- Rear half of a toy robot's head; it also holds the loudspeaker.
- Datum: floor under the robot's middle; y back, z up, mm.
- Front half: meets at y 0 on an outline 97.6 wide, from a flat chin at z 67.6 to the crown at z 140. It has a 1.4 mm tongue, and 5 mm screw bosses ending at y -7, at x/z ±15/124 and ±18/84.5.
- Two sleeves round the upper bosses end at y -7.15. A 40 N poke at one eye pushes the nearer sleeve back with up to 20 N.
- Speaker: 36 across, 5.5 deep, rim 2.4 wide, axis at z 102.5, rim face at y 28, sounding backward. Its retaining bar is fixed at x ±24, y 20.
- Body: grips a neck 18 x 16 under a 2.2 mm roof with its top at z 67.5.
- Loads: 110 N down and 90 N up on the whole head; a 40 N poke from behind.
- Depth limit: y 42. 100,000 a year.

The curved shell is stiff for its weight, so 2.2 mm of ABS is enough, and it matches the front half in colour and gloss. A rebate takes the front's tongue.

Four tubes run forward past the joint to y -7. Screws enter from behind through 4.9 mm counterbores, so the face stays clean. The ends of the upper two also stop the sleeves and carry the poke at the eyes.

The speaker drops into a ring with a 36.4 mm bore and sits on a flat at y 28. Behind it are seven slots 1.6 mm wide at a pitch of 3.2, with about 200 mm² open. Two bosses beside the ring take the retaining bar.

Half the neck is moulded on: a square collar that can't turn, and a flange 3 mm wider all round that hooks under the body's roof. It is hollow for the head's wires.

CAD program (CadQuery, mm):

```python
"""Helmet rear."""

import math
import cadquery as cq

HEIGHT = 140
WALL = 2.2
DRAFT = 1  # shells, degrees
FINE = 0.7  # draft of bosses, ribs and bores
LIP, LIP_PLAY = 1.4, 0.1  # tongue on the front halves, rebate in the rear ones
PILOT_D = 1.85
CLEAR_D = 2.5
BOSS_D = 5
TUBE_D, TUBE_BORE, TUBE_FLOOR = 7.6, 4.9, 2
HELMET_ROWS = [  # x, bottom, top and half depth of the oval section there
    (0, 65, HEIGHT, 36.5), (9, 65.5, 139.2, 35.5), (17.5, 67.5, 136.2, 32.4), (25, 71.5, 130.5, 27.5), (30.5, 75.5, 124, 22), (35, 79, 118, 17),
    (39, 82, 114.8, 13.8), (43, 85.5, 115.5, 12.6), (46, 89, 113.5, 10.8), (48, 93.5, 109, 7), (48.8, 98, 104.5, 3)]
CHIN_Z = 67.6  # the flat that sits on the shoulders
BALL_Z = 102.5  # centre of the speaker
HELMET_SCREWS = [(-15, 124), (15, 124), (-18, 84.5), (18, 84.5)]
HELMET_JOINT_Y = -7  # where bosses and tubes meet
NECK_W, NECK_D, NECK_FLANGE, NECK_Z = 18, 16, 3, 62.8  # a square collar, so that it can't turn
SPEAKER_Y = -28
STRAP_Y = -20
STRAP_X = 24
GRILLE_SLOTS, GRILLE_PITCH, GRILLE_W, GRILLE_R = 7, 3.2, 1.6, 11.5
TOP_Z = 67.5
SPEAKER_D = 36
SPEAKER_RIM = 2.4
SIDES = (-1, 1)


def tan(degrees):
    return math.tan(math.radians(degrees))


def rod(start, end, d, taper=0.0):
    """A round bar, d across at its start, that widens toward its end by the taper."""
    way = cq.Vector(end) - cq.Vector(start)
    if not taper:
        return cq.Workplane(obj=cq.Solid.makeCylinder(d / 2, way.Length, cq.Vector(start), way))
    return cq.Workplane(obj=cq.Solid.makeCone(d / 2, d / 2 + way.Length * tan(taper), way.Length, cq.Vector(start), way))


def pilot(start, end, d=PILOT_D):
    """The cored hole of a thread-forming screw."""
    return rod(start, end, d, -FINE)


def across(y):
    """The sketch plane at that depth: x to the right, z up, extruding toward the front."""
    return cq.Workplane("XZ", origin=(0, y, 0))


def slab(y0, y1):
    return cq.Workplane("XY").box(160, y1 - y0, 180, centered=False).translate((-80, y0, -20))


def wall_y(room, x, z):
    """Where the front wall of a room lies, straight ahead of a place."""
    line = cq.Edge.makeLine(cq.Vector(x, -60, z), cq.Vector(x, 0, z))
    return min(vertex.Y for vertex in line.intersect(room.val()).Vertices())


def helmet_guides():
    """Two smooth curves through the rows, from ear to ear: (x, bottom, top) and (x, half depth)."""
    rows = [(-x, *rest) for x, *rest in HELMET_ROWS[:0:-1]] + HELMET_ROWS
    run = [0]
    for a, b in zip(rows, rows[1:]):
        run.append(run[-1] + math.dist(a, b))
    stations = [s / run[-1] for s in run]
    return [
        cq.Edge.makeSpline([cq.Vector(*p) for p in points], parameters=stations)
        for points in ([r[:3] for r in rows], [(r[0], r[3], 0) for r in rows])
    ]


GUIDES = helmet_guides()


def helmet_point(station, turn):
    (x, bottom, top), (_, depth, _) = (guide.positionAt(station, mode="parameter").toTuple() for guide in GUIDES)
    return cq.Vector(x, depth * math.cos(turn), (top + bottom + (top - bottom) * math.sin(turn)) / 2)


def helmet_loft(inset):
    """The helmet as a loft through ovals, or a second one that lies inset inside the first."""
    rings = []
    for station in (k / 48 for k in range(49)):
        ring = []
        for turn in (math.tau * k / 24 for k in range(24)):
            here = helmet_point(station, turn)
            along, round_ = helmet_point(station + 1e-5, turn) - here, helmet_point(station, turn + 1e-5) - here
            ring.append(here + along.normalized().cross(round_.normalized()).normalized() * inset)
        rings.append(ring)
    for ring in (rings[0], rings[-1]):
        ring[:] = [cq.Vector(math.copysign(HELMET_ROWS[-1][0] - inset, p.x), p.y, p.z) for p in ring]
    return cq.Solid.makeLoft([
        cq.Wire.assembleEdges([cq.Edge.makeSpline(ring, periodic=True, parameters=list(range(25)))])
        for ring in rings
    ])


def helmet_skin(inset):
    """The helmet's loft with the flat under its chin, which has its draft."""
    chin = cq.Plane(origin=(0, 0, CHIN_Z + inset), xDir=(1, 0, 0), normal=(0, -tan(DRAFT), -1))
    below = cq.Workplane(chin).rect(200, 200).extrude(50)
    return cq.Workplane(obj=helmet_loft(inset)).cut(below)


def half_shell(skin, rebate, room):
    """The half of a hollow skin, with the rebate for the tongue of its mate."""
    return (
        skin.cut(slab(0, 80))
        .cut(rebate.intersect(slab(-LIP - 2 * LIP_PLAY, 1)))
        .cut(room)
    )


def with_bosses(shell, middle, room, places, tip_y):
    """The shell with screw bosses that grow from its wall back to tip_y, cored down to the wall."""
    for x, z in places:
        shell = shell.union(rod((x, tip_y, z), (x, -45, z), BOSS_D, FINE).intersect(middle))
        shell = shell.cut(pilot((x, tip_y, z), (x, wall_y(room, x, z) + 0.2, z)))
    return shell


def with_tubes(shell, middle, places, tip_y):
    """The shell with counterbored tubes, through which the screws reach the other half's bosses."""
    for x, z in places:
        shell = (
            shell.union(rod((x, tip_y, z), (x, -45, z), TUBE_D, FINE).intersect(middle))
            .cut(rod((x, tip_y - TUBE_FLOOR, z), (x, -45, z), TUBE_BORE, FINE))
            .cut(rod((x, tip_y, z), (x, tip_y - TUBE_FLOOR - 1, z), CLEAR_D))
        )
    return shell


def with_neck(shell):
    """A helmet half with its half of the neck: a collar, a flange that lies under the shoulders, and the way for the wires."""
    collar = (
        across(0).center(0, NECK_Z + 1)
        .rect(NECK_W, CHIN_Z - NECK_Z - 0.4, centered=(True, False))
        .extrude(NECK_D / 2, taper=DRAFT)
    )
    flange = (
        across(0).center(0, NECK_Z)
        .rect(NECK_W + 2 * NECK_FLANGE, TOP_Z - WALL - 0.1 - NECK_Z, centered=(True, False))
        .extrude(NECK_D / 2 + NECK_FLANGE, taper=DRAFT)
    )
    wires = (
        across(WALL).center(0, CHIN_Z)
        .rect(NECK_W - 2 * WALL, 12)
        .extrude(NECK_D / 2, taper=DRAFT)
    )
    return shell.union(collar).union(flange).cut(wires)


def make_helmet_rear():
    """Drawn facing the front like its mate, with its back toward -y, and turned half round about z in the robot."""
    room = helmet_skin(WALL)
    middle = helmet_skin((WALL + LIP_PLAY) / 2)
    helmet = half_shell(helmet_skin(0), helmet_skin((WALL - LIP_PLAY) / 2), room)

    # the speaker's seat and its centring ring
    seat = (
        rod((0, SPEAKER_Y + 2.5, BALL_Z), (0, -45, BALL_Z), SPEAKER_D + 3.2, DRAFT)
        .cut(rod((0, SPEAKER_Y, BALL_Z), (0, 0, BALL_Z), SPEAKER_D + 0.4, DRAFT))
        .cut(rod((0, -46, BALL_Z), (0, 0, BALL_Z), SPEAKER_D - 2 * SPEAKER_RIM, DRAFT))
    )
    helmet = helmet.union(seat.intersect(middle))

    for k in range(GRILLE_SLOTS):
        x = (k - GRILLE_SLOTS // 2) * GRILLE_PITCH
        helmet = helmet.cut(
            across(SPEAKER_Y).center(x, BALL_Z)
            .slot2D(2 * math.sqrt(GRILLE_R**2 - x**2), GRILLE_W, 90)
            .extrude(10)
        )

    shell = with_bosses(helmet, middle, room, [(side * STRAP_X, BALL_Z) for side in SIDES], STRAP_Y)
    return with_neck(with_tubes(shell, middle, HELMET_SCREWS, -HELMET_JOINT_Y))


result = make_helmet_rear()
```
